- Rear half of a phone clamp that can be turned on an arm and locked by a knob.
- Datum: the turning axis and the arm's front face; depth runs forward.
- Arm: 3 mm thick, hole 10 mm. A 1/4-20 stud comes through and pulls a hexagon nut, 9 mm across flats, lying between depths 1.6 and 5.1.
- Front half: meets at depth 5.4, 33 mm high, ends 27.75 mm either side. Four ST2.2 × 6.5 screws from behind at (±20, ±11.9), into its 4.1 mm bosses, which reach back to depth 3.2.
- A 0.3 mm plate, 20 mm high, lies at the joint.
- The right jaw's two rods run at depth 3.2, heights ±6.6, with 3.4 mm springs. Their shoes, 3.5 mm square and 4 mm long, have 1 mm side lugs and start 25 mm left of the axis. They must stop after 22 mm.
- End pieces that take the springs' 16 N are 18.6 mm high, with 1.3 mm ears.
- 200,000 a year.

This half has to hold a nut, two spring channels and the turning joint in 5.4 mm of depth. Injection-moulded ABS forms them all in one piece.

A 9.8 mm pilot on the back turns in the arm's hole. It is 2.6 mm long, so it stops 0.4 mm short of the arm's rear and the knob squeezes the arm, not the pilot. It also backs the nut's seat: 1.6 mm of floor becomes 4.2 mm where the nut pulls. A hexagon pocket keeps the nut from turning, and the plate shuts it in.

Two lanes 3.8 mm wide guide springs and shoes over a 1.3 mm floor. A shallower rebate beside each lane takes the shoe's lug and ends 1 mm right of the axis. There the lug meets a step after 22 mm of travel.

Notches and grooves at the ends hold the end pieces by their ears against the springs. Pockets along the edges keep the walls even. The screw heads are sunk 2 mm, clear of the arm.

The model, in build123d:

```python
"""Clamp cover."""

from functools import cache
from math import radians, tan
from build123d import *

LEAST_DRAFT = 0.6
CUT, KEEP = Mode.SUBTRACT, Mode.INTERSECT
GRIP_MIN, GRIP_MAX = 56, 100
TRAVEL = (GRIP_MAX - GRIP_MIN) / 2
SCREW_CLEAR = 2.5
SCREW_HEAD = 4.6
UNC_D = 6.35
BOSS_D = 4.6
ARM_T = 3
PILOT_D = 9.8
CLAMP_H, CLAMP_T, CLAMP_FACE, CLAMP_BACK = 33, 10.5, 24.4, 29
CLAMP_WALL, END_WALL, SPLIT, SLIDE_T, LANE = 1.3, 2.5, 5.4, 0.3, 3.8
LANE_END, CLAMP_END = GRIP_MIN / 2 - END_WALL, GRIP_MIN / 2 - 0.25
SPRING_SEAT_W, SPRING_SEAT_WALL, SEAT_EAR, SEAT_EAR_T, SEAT_PLAY = 18.6, 1.2, 1.3, 1, 0.1  # the spring seats are the clamp's end walls
ROD_V = 6.6
REAR_ROD = CLAMP_WALL + LANE / 2
SHOE_L = 4
SHOE_LUG = 1
SHOE_END, LUG_PAST = LANE_END - 0.5, 0.45  # the lug reaches past the rod's middle
CLAMP_SCREWS, CLAMP_SEAT = [(x, y) for x in (-20, 20) for y in (-11.9, 11.9)], 2
NUT_AF = 9
NUT_Z = 1.6
BLADE_W = 6


def turned(*points):
    """A solid of revolution about z from (radius, height) corners."""
    with BuildPart() as solid:
        with BuildSketch(Plane.XZ):
            Polygon(*points, align=None)
        revolve()
    return solid.part


def post(d, root, tip, draft=LEAST_DRAFT):
    """A round post or core pin along z, d across at its tip and wider toward its root."""
    return turned((0, root), (d / 2 + abs(tip - root) * tan(radians(draft)), root), (d / 2, tip), (0, tip))


def block(x0, x1, y0, y1, root, tip, draft=LEAST_DRAFT, r=0):
    """A rib or pocket along z, with these sizes at its tip and wider toward its root."""
    with BuildPart() as solid:
        for z, grow in ((root, abs(tip - root) * tan(radians(draft))), (tip, 0)):
            with BuildSketch(Plane.XY.offset(z)) as section:
                with Locations(((x0 + x1) / 2, (y0 + y1) / 2)):
                    Rectangle(abs(x1 - x0) + 2 * grow, abs(y1 - y0) + 2 * grow)
                if r:
                    fillet(section.vertices(), r + grow)
        loft(ruled=True)
    return solid.part


def clamp_half(seam, far):
    """The clamp's outside from the seam to its front or its back, with draft on the ends."""
    with BuildPart() as half:
        with BuildSketch(Plane.YZ):
            side = [(CLAMP_BACK / 2, 0), (CLAMP_H / 2, 2.5), (CLAMP_H / 2, CLAMP_T - 4), (CLAMP_FACE / 2, CLAMP_T)]
            Polygon(*side, *((-v, u) for v, u in reversed(side)), align=None)
        extrude(amount=GRIP_MIN, both=True)
        fillet(half.edges().filter_by(Axis.X).group_by(Axis.Z)[-1], 2)
        add(block(-CLAMP_END, CLAMP_END, -CLAMP_H, CLAMP_H, seam, far), mode=KEEP)
    return half.part


def lanes(floor, rebate, toward):
    """The channels of one jaw's springs."""
    with BuildPart() as channels:
        stop = SHOE_END - SHOE_L - TRAVEL
        for side in (1, -1):
            add(block(-LANE_END, LANE_END, side * (ROD_V - LANE / 2), side * (ROD_V + LANE / 2), SPLIT, floor))
            add(block(toward * stop, toward * LANE_END, side * ROD_V, side * (ROD_V + LANE / 2 + SHOE_LUG), SPLIT, rebate, 0))
    return channels.part


def seat_rooms(floor):
    """At each end of a half: the notch for a spring seat, and the groove for its ears.."""
    with BuildPart() as rooms:
        half = SPRING_SEAT_W / 2 + SEAT_PLAY
        for end in (1, -1):
            add(block(end * (LANE_END + 0.5), end * (CLAMP_END + 1), -half, half, SPLIT, floor))
            add(block(end * (LANE_END - SEAT_PLAY), end * (LANE_END + SEAT_EAR_T), -half - SEAT_EAR - 0.7, half + SEAT_EAR + 0.7, SPLIT, floor))
    return rooms.part


SLIDE_W, CLAMP_BOSS_Z = 20, CLAMP_SEAT + 1.2
CLAMP_CORES = [(-LANE_END - SEAT_EAR_T, -23.4), (-16.5, 16.5), (23.4, LANE_END + SEAT_EAR_T)]  # pockets along the edges


@cache
def make_clamp_cover():
    with BuildPart() as cover:
        add(clamp_half(SPLIT, 0))
        add(turned((0, 0), (0, 0.4 - ARM_T), (PILOT_D / 2 - 0.3, 0.4 - ARM_T), (PILOT_D / 2, 0.7 - ARM_T), (PILOT_D / 2, 0)))
        add(lanes(CLAMP_WALL, REAR_ROD - LUG_PAST - 0.2, -1), mode=CUT)
        add(block(-LANE_END, LANE_END, -SLIDE_W / 2 - 0.15, SLIDE_W / 2 + 0.15, SPLIT, SPLIT - SLIDE_T, 0), mode=CUT)
        add(seat_rooms(SPRING_SEAT_WALL), mode=CUT)
        for side in (1, -1):
            add(block(side * 6.3, side * LANE_END, -BLADE_W / 2 - 0.3, BLADE_W / 2 + 0.3, SPLIT, CLAMP_WALL + 0.2), mode=CUT)
            for start, end in CLAMP_CORES:
                add(block(start, end, side * 11.1, side * 14.4, SPLIT, CLAMP_WALL + 0.6), mode=CUT)
            boss = CLAMP_SCREWS[0][0]  # here the front half's boss is the rebate's wall
            add(block(boss - 1.5, boss + 1.5, side * ROD_V, side * 11, SPLIT, CLAMP_BOSS_Z, 0), mode=CUT)
        with BuildSketch(Plane.XY.offset(NUT_Z)):  # keeps the nut from turning
            RegularPolygon(NUT_AF / 2 + 0.1, 6, major_radius=False)
            Rectangle((NUT_AF + 1.2) * tan(radians(30)), 2 * ROD_V)
        extrude(amount=SPLIT, taper=-LEAST_DRAFT, mode=CUT)
        with BuildSketch(Plane.XY.offset(SPLIT - SLIDE_T - 0.7)):  # its lead-in
            RegularPolygon(NUT_AF / 2 + 0.1, 6, major_radius=False)
        extrude(amount=0.7, taper=-30, mode=CUT)
        with Locations(*CLAMP_SCREWS):
            add(post(BOSS_D - 0.3, SPLIT + 0.5, CLAMP_BOSS_Z), mode=CUT)
            add(post(SCREW_HEAD - 0.1, -1, CLAMP_SEAT, 0), mode=CUT)
            Hole(SCREW_CLEAR / 2)
        Hole(UNC_D / 2 + 0.15)
    return cover.part


result = make_clamp_cover()
```
